Grips a vertical pole and carries two monitor arms. Datum: the pole's axis and this piece's mid-height.

1. Pole: 35.07 mm over paint.
2. Arm pivots: vertical axes 46 mm either side. Each arm's barrel is 32 mm across and 35 mm tall, centred on mid-height. It turns on a 14.9 mm pin, 40.5 mm long under a hexagon head (19 mm across flats, 4 mm high). From above, an M8 screw with a 14 mm head on an 18 mm disc spring draws pin and joint together with 1.24 kN. The pin must not turn.
3. The arms, 28.6 mm square, swing 90° each way from straight out.
4. Each arm brings 120 N and 49 N m, without yielding.
5. One hand tool frees it to slide and turn; tightened, it holds 400 N along the pole.
6. At most 110 mm tall. Indoors, 20,000 a year.

One casting combines clamp and pivots: aluminium A380, die cast, with bore, pin holes and lug faces machined.

The ring is 58 mm tall and 5.9 mm thick, bored to 35.3 mm and slit by 4 mm. An M8 screw crosses two ears, 28 mm from the axis. Its nut sits in a hexagon trap, so one key is enough. At 5 N m it pulls 3.1 kN. Less 0.6 kN to close the ring, that holds 2 × 0.15 × 2.5 = 0.75 kN. Blends of 12 mm radius join ears and ring.

Each arm has two domed lugs, 35.1 mm apart, so the barrel slides in with 0.1 mm to spare. A hexagon trap below keeps the pin from turning, and a round pocket above takes the spring. Their floors are 42.5 mm apart, 2 mm more than the pin's length, so the screw can draw the joint tight. Ribs between the lugs stop each arm at about 101°.

The part in FreeCAD (millimetres):

```python
"""Collar. A slit ring with two ears, and a pair of domed lugs for each arm."""

import FreeCAD as App
import Part
from FreeCAD import Vector
from math import acos, asin, cos, pi, radians, sin, tan

SEAT_D = 35.3
SLEEVE_L = 32
PIN_HOLE = 15
PIN_HEAD = 19
FLANGE_T = 1.5
LEAD_IN = 0.6
BARREL = SLEEVE_L + 2 * FLANGE_T  # over its flanges
LUG_PLAY = 0.1
LUG_GAP = BARREL + LUG_PLAY
SHOULDER, COLLAR_D, COLLAR_H = 46, 47, 58
EAR_W = 18
EAR_END = 39
EAR_BLEND = 12
SLIT = 4
CLAMP_X = 28
CLAMP_HOLE = 8.5
WASHER_D = 16
CLAMP_PAD = 4
TRAP_H, TRAP_WALL, NUT_POCKET = 4, 2.4, 13.2
LUG_START, LUG_W, LUG_CROWN, LUG_SLOPE, LUG_EDGE, LUG_BLEND, HEAD_POCKET = 5, 37, 16, 16, 5, 2.5, 18.4
LUG_TOP = 28
LUG_ROOT, ROOT_GAP, ROOT_RISE = 29, 32.8, 0.4  # the lugs are as cast up to LUG_ROOT and faced beyond it
HEAD_FLOOR, PIN_FLOOR, STOP_W, STOP_T = 22, 20.5, 24, 4

Z = Vector(0, 0, 1)
# where the blend of the ear touches the ring
EAR_TURN = asin((EAR_W / 2 + EAR_BLEND) / (COLLAR_D / 2 + EAR_BLEND))


def arc(centre, r, start, end):
    """Arc about centre, counterclockwise between two angles from x."""
    return Part.Circle(centre, Z, r).toShape(start, end)


def band(inset=0.0, around=None):
    """Outline of the ring with its ears, drawn in by inset; around replaces the plain arc of the ring."""
    end = EAR_END - inset
    r = COLLAR_D / 2 - inset
    side = EAR_W / 2 - inset
    corner = 2 - inset
    blend = EAR_BLEND + inset
    # centre of the blend between ring and ear
    cx, cy = (r + blend) * cos(EAR_TURN), side + blend
    touch_x, touch_y = r * cos(EAR_TURN), r * sin(EAR_TURN)
    halfway = EAR_TURN / 2 - 3 * pi / 4
    blend_x, blend_y = cx + blend * cos(halfway), cy + blend * sin(halfway)
    bulge = corner * (1 - cos(pi / 4))
    if around is None:
        around = [arc(Vector(0, 0, 0), r, EAR_TURN, 2 * pi - EAR_TURN)]
    return Part.Wire(
        [
            Part.LineSegment(Vector(end, corner - side, 0), Vector(end, side - corner, 0)).toShape(),
            Part.Arc(
                Vector(end, side - corner, 0), Vector(end - bulge, side - bulge, 0), Vector(end - corner, side, 0)
            ).toShape(),
            Part.LineSegment(Vector(end - corner, side, 0), Vector(cx, side, 0)).toShape(),
            Part.Arc(Vector(cx, side, 0), Vector(blend_x, blend_y, 0), Vector(touch_x, touch_y, 0)).toShape(),
        ]
        + around
        + [
            Part.Arc(Vector(touch_x, -touch_y, 0), Vector(blend_x, -blend_y, 0), Vector(cx, -side, 0)).toShape(),
            Part.LineSegment(Vector(cx, -side, 0), Vector(end - corner, -side, 0)).toShape(),
            Part.Arc(
                Vector(end - corner, -side, 0), Vector(end - bulge, bulge - side, 0), Vector(end, corner - side, 0)
            ).toShape(),
        ]
    )


def hexagon(tilt, origin, flats, length, taper, turn=0):
    """Hexagonal prism, flats wide at the origin and narrowing by taper, a corner at turn from local x."""

    def corners(width, z):
        r = width / 2 / cos(radians(30))
        points = [Vector(r * cos(radians(turn + 60 * i)), r * sin(radians(turn + 60 * i)), z) for i in range(6)]
        return Part.makePolygon(points + points[:1])

    prism = Part.makeLoft(
        [corners(flats, 0), corners(flats - 2 * abs(length) * tan(radians(taper)), length)], True, True
    )
    prism.Placement = App.Placement(origin, App.Rotation(Vector(1, 0, 0), tilt))
    return prism


def yz_face(points, x=0):
    """Face through (y, z) points."""
    corners = [Vector(x, y, z) for y, z in points]
    return Part.Face(Part.makePolygon(corners + corners[:1]))


lug_z = LUG_GAP / 2 - LUG_EDGE
lug_end = LUG_W / 2 - LUG_TOP * tan(radians(2))
lug = Part.Face(
    Part.makePolygon([
        Vector(-LUG_W / 2, LUG_START, lug_z),
        Vector(LUG_W / 2, LUG_START, lug_z),
        Vector(lug_end, LUG_START, lug_z + LUG_TOP),
        Vector(-lug_end, LUG_START, lug_z + LUG_TOP),
        Vector(-LUG_W / 2, LUG_START, lug_z),
    ])
).extrude(Vector(0, SHOULDER - LUG_START, 0))
lug = lug.fuse(Part.makeCone(LUG_W / 2, lug_end, LUG_TOP, Vector(0, SHOULDER, lug_z), Z, 180)).removeSplitter()
dome = yz_face([
    (SHOULDER, 0),
    (SHOULDER, LUG_TOP),
    (SHOULDER - LUG_CROWN / 2, LUG_TOP),
    (-LUG_CROWN / 2, LUG_TOP - SHOULDER * tan(radians(LUG_SLOPE))),
    (-LUG_CROWN / 2, 0),
]).revolve(Vector(0, SHOULDER, 0), Z, 360)
lug = lug.common(dome)
lug = lug.makeFillet(
    LUG_EDGE,
    [
        e
        for e in lug.Edges
        if not isinstance(e.Curve, Part.Line)
        and LUG_GAP / 2 < e.CenterOfMass.z < LUG_TOP - 1
        and e.CenterOfMass.y > 2 * LUG_START
    ],
)
gap = yz_face(
    [
        (0, 0),
        (2 * SHOULDER, 0),
        (2 * SHOULDER, LUG_GAP / 2),
        (LUG_ROOT, LUG_GAP / 2),
        (LUG_ROOT, ROOT_GAP / 2 + ROOT_RISE),
        (0, ROOT_GAP / 2),
    ],
    -LUG_W,
).extrude(Vector(2 * LUG_W, 0, 0))
lug = lug.cut(gap)
lugs = lug.fuse(lug.rotated(Vector(0, 0, 0), Z, 180))

# ribs that stop the links
foot = (STOP_T + 2) / 2
tip = foot - LUG_ROOT / tan(radians(88))
lean = radians(2)
rib_x = (STOP_W - STOP_T) / 2
ring_r = COLLAR_D / 2
root_r = 1
around = []
last = EAR_TURN
for turn, sign in ((0, 1), (pi, -1)):
    for x in (rib_x, -rib_x):
        # angles at which the rounded roots of the rib touch the ring
        right = lean + acos(((foot + x) * cos(lean) + root_r) / (ring_r + root_r))
        left = pi - lean - acos(((foot - x) * cos(lean) + root_r) / (ring_r + root_r))
        right_root = Vector(cos(right), sin(right), 0) * (ring_r + root_r)
        left_root = Vector(cos(left), sin(left), 0) * (ring_r + root_r)
        rib = [
            right_root + Vector(-cos(lean), -sin(lean), 0) * root_r,
            Vector(x + tip, LUG_ROOT, 0),
            Vector(x - tip, LUG_ROOT, 0),
            left_root + Vector(cos(lean), -sin(lean), 0) * root_r,
        ]
        around.append(arc(Vector(0, 0, 0), ring_r, last, right + turn))
        around.append(arc(right_root * sign, root_r, pi + lean + turn, pi + right + turn))
        around.extend(Part.LineSegment(p * sign, q * sign).toShape() for p, q in zip(rib, rib[1:]))
        around.append(arc(left_root * sign, root_r, pi + left + turn, 2 * pi - lean + turn))
        last = left + turn
around.append(arc(Vector(0, 0, 0), ring_r, last, 2 * pi - EAR_TURN))
ring = Part.Face(band(around=around)).extrude(Vector(0, 0, LUG_GAP / 2))

rim_h = (COLLAR_H - LUG_GAP) / 2
rim = Part.makeLoft(
    [
        band().translated(Vector(0, 0, LUG_GAP / 2)),
        band(rim_h * tan(radians(1.5))).translated(Vector(0, 0, COLLAR_H / 2)),
    ],
    True,
    True,
)
rim = rim.makeFillet(0.8, [e for e in rim.Edges if e.CenterOfMass.z > COLLAR_H / 2 - 0.01])
ring = ring.fuse(rim)

# blend the lugs into the ring, along the lines where they meet
own_edges = Part.makeCompound(ring.Edges + lugs.Edges)
collar = ring.fuse(lugs).removeSplitter()
collar = collar.makeFillet(
    LUG_BLEND,
    [e for e in collar.Edges if Part.Vertex(e.discretize(3)[1]).distToShape(own_edges)[0] > 0.01],
)

slit_top = SLIT / 2 + COLLAR_H * tan(radians(1))
slit = yz_face([(-SLIT / 2, 0), (SLIT / 2, 0), (slit_top, COLLAR_H), (-slit_top, COLLAR_H)]).extrude(
    Vector(EAR_END + 1, 0, 0)
)
collar = collar.cut(slit)
collar = collar.fuse(collar.mirror(Vector(0, 0, 0), Z)).removeSplitter()

# a flat seat for the washer, over the blend
pad_r, pad_h = WASHER_D / 2 + 0.5, CLAMP_PAD + 2
pad = Part.makeCone(
    pad_r,
    pad_r - pad_h * tan(radians(3)),
    pad_h,
    Vector(CLAMP_X, 2 - EAR_W / 2, 0),
    Vector(0, -1, 0),
)
collar = collar.fuse(pad)

# the trap of the clamp nut
trap = hexagon(90, Vector(CLAMP_X, EAR_W / 2 - 2, 0), NUT_POCKET + 2 * TRAP_WALL, -TRAP_H - 2, 2, turn=30)
pocket = hexagon(90, Vector(CLAMP_X, EAR_W / 2, 0), NUT_POCKET, -TRAP_H, -2, turn=30)
collar = collar.fuse(trap).cut(pocket)

# the seat, with a lead-in at both ends
seat = Part.Face(
    Part.makePolygon([
        Vector(0, 0, -COLLAR_H / 2),
        Vector(SEAT_D / 2 + LEAD_IN, 0, -COLLAR_H / 2),
        Vector(SEAT_D / 2, 0, LEAD_IN - COLLAR_H / 2),
        Vector(SEAT_D / 2, 0, COLLAR_H / 2 - LEAD_IN),
        Vector(SEAT_D / 2 + LEAD_IN, 0, COLLAR_H / 2),
        Vector(0, 0, COLLAR_H / 2),
        Vector(0, 0, -COLLAR_H / 2),
    ])
).revolve(Vector(0, 0, 0), Z, 360)
collar = collar.cut(seat)

for y in (SHOULDER, -SHOULDER):
    collar = collar.cut(Part.makeCylinder(PIN_HOLE / 2, 2 * COLLAR_H, Vector(0, y, -COLLAR_H)))

head_h = LUG_TOP - HEAD_FLOOR + 1
for y in (-SHOULDER, SHOULDER):
    head = Part.makeCone(
        HEAD_POCKET / 2,
        HEAD_POCKET / 2 + head_h * tan(radians(3)),
        head_h,
        Vector(0, y, HEAD_FLOOR),
        Z,
    )
    collar = collar.cut(head)
    # traps for the heads of the pins
    collar = collar.cut(hexagon(0, Vector(0, y, -PIN_FLOOR), PIN_HEAD + 0.2, PIN_FLOOR - LUG_TOP - 1, -2))

clamp = Part.makeCylinder(CLAMP_HOLE / 2, 2 * EAR_W, Vector(CLAMP_X, -EAR_W, 0), Vector(0, 1, 0))
collar = collar.cut(clamp)

result = collar
Part.show(result)
```
